When a pool robot backs into a corner or scrapes along a wall, a roller at each end of its rear fender should touch first and roll without marking the tiles. It turns on a fixed upright stainless bush, 10 mm across, in a gap 16.7 mm high inside the fender's tube.

From the bush's axis, the tube's rear face is 16 mm behind, its open end 8 mm outboard and its inner front wall 22.5 mm ahead. A notch 5 mm deep takes away the rear wall from the open end to 20 mm inboard of the axis. The roller must stand out past both the rear face and the end. Allow for a push of 250 N against a wall. It runs in chlorinated water, never gets grease and sees sand. That makes 400 a year.

I turn it from acetal rod: it slides on wet stainless steel without grease and is softer than tile.

The diameter lies between two limits. The radius must be more than 16 mm to reach past the tube's rear face and less than 22.5 mm to clear the wall in front. At 40 mm across it stands out 4 mm to the rear and 12 mm at the end, with 2.5 mm free inside.

It is 16 mm high, so 0.7 mm of play is left in the gap. The bore is 10.2 mm, loose enough to rinse sand out. With 250 N on 10 x 15 mm of bore the pressure is 1.7 MPa, which is light for acetal. The outer edges have 3 mm rounds, so the roller rides over grout lines and doesn't catch on them.

The model, in CadQuery:

```python
"""Fender roller."""

import cadquery as cq

ROLLER_D = 40
ROLLER_H = 16

result = (
    cq.Workplane("XY")
    .circle(ROLLER_D / 2)
    .circle(5.1)
    .extrude(ROLLER_H)
    .edges("%CIRCLE")
    .edges(cq.selectors.RadiusNthSelector(0))
    .chamfer(0.5)
    .edges("%CIRCLE")
    .edges(cq.selectors.RadiusNthSelector(-1))
    .fillet(3)
)
```
